The last gear of a slow pan drive turns a phone holder's head, and must slip unharmed when someone twists the head by hand. It meshes with a nylon pinion of 11 teeth, module 0.7, profile shift +0.3, at 15.4 mm centres, and the ratio is 3:1. Take the end face of the head's journal as datum: a plastic ring from radius 4.7 to 5.7 mm, with a 5.9 mm spindle going on below it. A wave washer, 17 mm outside and 12.2 inside, pushes up toward that face with 50 N; it is 0.9 mm high at work and rests on a 17 mm hub whose face lies 3.1 mm below the datum. The drive must carry 0.08 N m and slip by 0.15. The pinion slides into mesh from below during assembly and reaches 0.5 mm past the datum. 100,000 a year are wanted, for dry and humid rooms.

Squeezed between the journal and the washer, the gear is its own clutch plate. It slips on both faces, at mean radii of 5.2 and 7.3 mm: 50 N × 0.2 to 0.24 × 12.5 mm gives 0.125 to 0.15 N m. Acetal suits the nylon pinion, slides evenly and hardly swells.

The ratio asks for 33 teeth, with a shift of -0.3 to keep the centres at 15.4 mm. The face is 5 mm wide. When it slips, a tooth carries 0.15 N m / 11.55 mm = 13 N, about 12 MPa at its root.

The hub's face and the washer's height leave 2.2 mm for the web. Below it a recess 17.4 mm across centres the washer, and the rim under the teeth is still about 1.5 mm thick. The 6 mm bore turns freely on the spindle. The teeth are chamfered by 0.5 mm at their lower end, where the pinion comes in.

The part in build123d (millimetres):

```python
"""Output gear. The clutch spring presses its web against the journal's end; it slips on both if the head is forced round. Its recess centres the spring. Its lower end lies on z = 0, and the journal's end face on z = 5."""

from math import acos, cos, pi, radians, sin, tan
from build123d import *

DRAFT = 0.7
MODULE, PRESSURE_ANGLE, BACKLASH = 0.5, 20, 0.08
LAST_MODULE = 0.7
OUTPUT_TEETH = 33
LAST_SHIFT = 0.3
OUTPUT_FACE = 5
OUTPUT_WEB = 2.2
TOOTH_CHAMFER = 0.5
STUB_D = 6
WAVE_OD = 17


class Post(BasePartObject):
    """A round post or cored hole, d across at height tip, that widens by its draft toward height root."""

    def __init__(self, d, tip, root, draft=DRAFT, mode=Mode.ADD):
        length, plane = abs(root - tip), Plane((0, 0, tip), x_dir=(1, 0, 0), z_dir=(0, 0, root - tip))
        wide = d / 2 + length * tan(radians(draft))
        super().__init__(Solid.make_cone(d / 2, wide, length, plane) if draft else Solid.make_cylinder(d / 2, length, plane), mode=mode)


class Pin(Post):
    """A plain cylinder between two heights."""

    def __init__(self, d, start, end, mode=Mode.ADD):
        super().__init__(d, start, end, 0, mode)


class LeadIn(Post):
    """The chamfer at the mouth of a hole of diameter d; way says where the hole goes."""

    def __init__(self, d, mouth, way, size=0.3):
        super().__init__(d - 0.2, mouth + way * (size + 0.1), mouth, 45, Mode.SUBTRACT)


def teeth(count, module=MODULE, shift=0, thinning=0):
    """Involute teeth of a moulded gear, one of them on +x."""
    pitch, angle = module * count / 2, radians(PRESSURE_ANGLE)
    base, root, tip = pitch * cos(angle), pitch + (shift - 1.25) * module, pitch + (shift + 1) * module
    involute = lambda r: tan(acos(base / r)) - acos(base / r)
    half = lambda r: ((pi + 4 * shift * tan(angle)) * module - BACKLASH - 2 * thinning) / 4 / pitch + involute(pitch) - involute(max(r, base))
    point = lambda r, side, k: (r * cos(2 * pi * k / count + side * half(r)), r * sin(2 * pi * k / count + side * half(r)))
    start = max(base, root)
    with BuildSketch() as outline:
        with BuildLine():
            for k in range(count):
                for side in (-1, 1):
                    ThreePointArc(*[point(r, side, k) for r in (start, (start + tip) / 2, tip)])
                    if start > root:
                        Line(point(root, side, k), point(start, side, k))
                Line(point(tip, -1, k), point(tip, 1, k))
                Line(point(root, 1, k), point(root, -1, k + 1))
        make_face()
    return outline.sketch


def chamfered(outline, tip_d, start, end):
    """Teeth from height start to height end, where they are chamfered to slide into mesh."""
    with BuildPart() as gear:
        extrude(Pos(0, 0, start) * outline, abs(end - start), dir=(0, 0, end - start))
        Post(tip_d - 2 * TOOTH_CHAMFER, end, start, draft=45, mode=Mode.INTERSECT)
    return gear.part


with BuildPart() as gear:
    add(chamfered(teeth(OUTPUT_TEETH, LAST_MODULE, -LAST_SHIFT), LAST_MODULE * (OUTPUT_TEETH + 2 - 2 * LAST_SHIFT), OUTPUT_FACE, 0))
    Post(WAVE_OD + 0.4, OUTPUT_FACE - OUTPUT_WEB, 0, draft=6, mode=Mode.SUBTRACT)
    Pin(STUB_D, 0, OUTPUT_FACE, mode=Mode.SUBTRACT)
    LeadIn(STUB_D, OUTPUT_FACE, -1)

result = gear.part
```
